The FPV camera in a quadcopter's nose hangs between two side cheeks, 20 mm apart. This job is the right cheek. Take the camera's pivot screw (M2) as origin, x rearward and z up, in mm.

- A second M2 camera screw sits 5.8 above the pivot when level. It must lock from 15 to 45 degrees up.
- M3 screws from below: at x = -3 through a floor at z = -22.5, and at x = 43.2 through a deck at z = -14.5.
- M3 screws from above: at x = 43.2 through a plate at z = 13.5, and at x = 1 and 35 through a camera plate at z = 16.
- All M3 axes lie 3 outside the cheek's inner face. They enter 5 to 6 deep.
- An M2 screw at (17.7, 9.1) ties the cheeks together.

A level lens reaches 14 ahead of the pivot and must not hit first. Nose landings bring 150 N on both cheeks together. No screw head should snag. 1,500 a year.

Five M3 threads enter the edges, so the cheek needs thickness: 6 mm leaves 1.5 mm beside each thread. Bent sheet could not hold them. I mill it from 7075-T6 plate, tap it in a jig and anodise it black.

The inner face stays flat for the camera. The outer face is recessed by 3 mm, which halves the web's mass and sinks the 2 mm high M2 heads below the surface.

An arc slot of 5.8 mm radius, 2.4 mm wide, starts straight above the pivot and runs back through 75 degrees. It locks the second screw from level upward, more than the range asked.

In front, a loop reaches 16 mm ahead of the pivot, 2 mm past the level lens. A front foot, a rear leg and a beam between them tie floor, deck and both upper plates together. Windows lighten the loop and the beam, and 0.4 mm chamfers take off the sharp rims.

The part in CadQuery (millimetres):

```python
"""Right cage side.

x runs rearward and z up. The origin lies midway between the two cheeks, 74.5 behind the camera's pivot screw and 28.5 below it.
"""

import math
import cadquery as cq

PLATE_T = 3
ARM_T = 5  # the quadcopter's arms lie between the floor plate and the deck plate
STANDOFF_L = 28
CAGE_STEP = 2.5
BOTTOM_Z = PLATE_T
ARM_Z = BOTTOM_Z + PLATE_T
MIDDLE_Z = ARM_Z + ARM_T
DECK_Z = MIDDLE_Z + PLATE_T
TOP_Z = DECK_Z + STANDOFF_L
CAMERA_PLATE_Z = TOP_Z + CAGE_STEP
M3 = 3
M3_PITCH = 0.5
M2_CLEAR = 2.2
DRILL_POINT = 118
CAGE_GAP = 20  # micro camera standard, 19 to 20 wide
CAGE_T = 6
CAGE_Y = (CAGE_GAP + CAGE_T) / 2
FOOT_SCREW = (-77.5, CAGE_Y)
BROW_SCREW = (-73.5, CAGE_Y)
CROWN_SCREW = (-39.5, CAGE_Y)
LEG_SCREW = (-31.3, CAGE_Y)
CAGE = [(-82.3, ARM_Z, 0.6), (-73, ARM_Z, 0.6), (-73, 16.5, 4), (-68, 25, 20), (-62, 31.7, 5), (-51, 33.8, 30), (-40, 33.8, 5),
        (-35.3, DECK_Z, 0.6), (-26.5, DECK_Z, 0.6), (-31, 30.5, 2.5), (-26.8, 39, 2), (-27.7, TOP_Z, 0.6), (-36, TOP_Z, 1.6),
        (-36.6, CAMERA_PLATE_Z, 0.6), (-43, CAMERA_PLATE_Z, 1), (-45.5, 41.5, 2), (-67, 41.5, 2), (-70, CAMERA_PLATE_Z, 1),
        (-77.3, CAMERA_PLATE_Z, 1), (-84.3, 37, 30), (-91, 26, 2), (-84.3, 19, 4), (-82.3, 15.5, 5)]
CAGE_CHAMFER = 0.4
RECESS_DEPTH = 3
RECESS = [(-80.8, 16.5, 1.2), (-74.6, 16.5, 1.2), (-69.2, 25.9, 20), (-62.8, 33, 6), (-51, 35.4, 30), (-43, 36, 1.2), (-43, 40, 1.2),
          (-62, 40, 3), (-67, 36.3, 3), (-79.3, 36.3, 1.2), (-85, 24.5, 2)]
LOOP_WINDOW = [(-75.3, 42.7, 1.1), (-82.3, 34.8, 20), (-87.8, 25.8, 1.2), (-84.7, 22.3, 1.2), (-79.3, 25.5, 1.2), (-79.8, 30.5, 2)]
REAR_WINDOW = [(-53.5, 36.3, 1.1), (-41, 36.7, 4), (-35.7, 34.5, 1.1), (-35.7, 39.5, 1.2), (-42, 39.5, 3), (-45, 38.9, 3), (-53.5, 38.7, 1.1)]
CAMERA_PIVOT, CAMERA_PIVOT_D = (-74.5, 28.5), 2.8
CAGE_SLOT_W = 2.4
CAMERA_LOW_SLOT = ((-76.5, 24.6), (-71.8, 24.6))
TILT_SLOT_R = 5.8  # from the camera's pivot screw up to its second M2 screw
TILT_SLOT_ANGLES = (0, 37.5, 75)  # of up-tilt: the arc runs on to above the pivot, so that this screw locks the camera from level upward
LIGHTENING_SLOT, LIGHTENING_DEPTH = ((-79.3, 19.5), (-74.6, 19.5)), 4.5
SPACER_AT = (-56.8, 37.6)
CAGE_TAP_DEPTH, BROW_TAP_DEPTH, FOOT_TAP_DEPTH, DRILL_PAST_TAP = 6, 5.8, 7, 1


def outline(workplane, corners):
    """Draw a closed polygon whose corners are rounded, each to its own radius."""
    points = [cq.Vector(x, z) for x, z, _ in corners]
    bends = []
    for k, (p, (_, _, radius)) in enumerate(zip(points, corners)):
        back, ahead = (points[k - 1] - p).normalized(), (points[(k + 1) % len(points)] - p).normalized()
        half = back.getAngle(ahead) / 2
        reach, rise = radius / math.tan(half), radius / math.sin(half) - radius
        bends.append((p + back * reach, p + (back + ahead).normalized() * rise, p + ahead * reach))
    path = workplane.moveTo(bends[-1][2].x, bends[-1][2].y)
    for start, middle, end in bends:
        path = path.lineTo(start.x, start.y).threePointArc((middle.x, middle.y), (end.x, end.y))
    return path.close()


def slot(workplane, ends):
    """Draw a level slot between two end centres."""
    (x0, z), (x1, _) = ends
    return workplane.moveTo((x0 + x1) / 2, z).slot2D(x1 - x0 + CAGE_SLOT_W, CAGE_SLOT_W)


def tilt_arc(radius):
    """Start, middle and end of an arc about the camera's pivot."""
    return [(CAMERA_PIVOT[0] + radius * math.sin(a), CAMERA_PIVOT[1] + radius * math.cos(a)) for a in map(math.radians, TILT_SLOT_ANGLES)]


def tapped_hole(d, pitch, tap_depth, drill_depth):
    """The room of a blind tapped hole with its lead-in, from the origin along +z."""
    core = (d - pitch) / 2
    point = core / math.tan(math.radians(DRILL_POINT / 2))
    return (
        cq.Workplane("XZ")
        .polyline([(0, 0), (d / 2 + pitch / 4, 0), (d / 2, pitch / 4), (d / 2, tap_depth), (core, tap_depth), (core, drill_depth), (0, drill_depth + point)])
        .close()
        .revolve(360, (0, 0, 0), (0, 1, 0))
    )


CROWN_TAP_DEPTH = CAMERA_PLATE_Z - max(z for _, z, _ in REAR_WINDOW) + 2 * M3_PITCH
# x, z, turn about x (180 points the hole down), depth
CAGE_TAPS = [(FOOT_SCREW[0], ARM_Z, 0, FOOT_TAP_DEPTH), (LEG_SCREW[0], DECK_Z, 0, CAGE_TAP_DEPTH), (LEG_SCREW[0], TOP_Z, 180, CAGE_TAP_DEPTH),
             (CROWN_SCREW[0], CAMERA_PLATE_Z, 180, CROWN_TAP_DEPTH), (BROW_SCREW[0], CAMERA_PLATE_Z, 180, BROW_TAP_DEPTH)]


def make_right_cage_side():
    # drawn on the outside face, with the workplane's normal pointing into the part
    outside = cq.Workplane("XZ", origin=(0, CAGE_GAP / 2 + CAGE_T, 0))
    part = outline(outside, CAGE).extrude(CAGE_T)
    part = part.faces("<Y or >Y").edges().chamfer(CAGE_CHAMFER)

    part = outline(part, RECESS).cutBlind(RECESS_DEPTH)
    part = slot(part, LIGHTENING_SLOT).cutBlind(LIGHTENING_DEPTH)

    part = outline(part, LOOP_WINDOW).cutBlind(CAGE_T)
    part = outline(part, REAR_WINDOW).cutBlind(CAGE_T)
    part = slot(part, CAMERA_LOW_SLOT).cutBlind(CAGE_T)
    inner = tilt_arc(TILT_SLOT_R - CAGE_SLOT_W / 2)
    outer = tilt_arc(TILT_SLOT_R + CAGE_SLOT_W / 2)
    part = (
        part.moveTo(*inner[0])
        .threePointArc(inner[1], inner[2])
        .tangentArcPoint(outer[2], relative=False)
        .threePointArc(outer[1], outer[0])
        .tangentArcPoint(inner[0], relative=False)
        .close()
        .cutBlind(CAGE_T)
    )
    part = part.moveTo(*CAMERA_PIVOT).circle(CAMERA_PIVOT_D / 2).cutBlind(CAGE_T)
    part = part.moveTo(*SPACER_AT).circle(M2_CLEAR / 2).cutBlind(CAGE_T)

    for x, z, turn, depth in CAGE_TAPS:
        room = tapped_hole(M3, M3_PITCH, depth, depth + DRILL_PAST_TAP)
        part = part.cut(room.rotate((0, 0, 0), (1, 0, 0), turn).translate((x, CAGE_Y, z)))
    return part


result = make_right_cage_side()
```
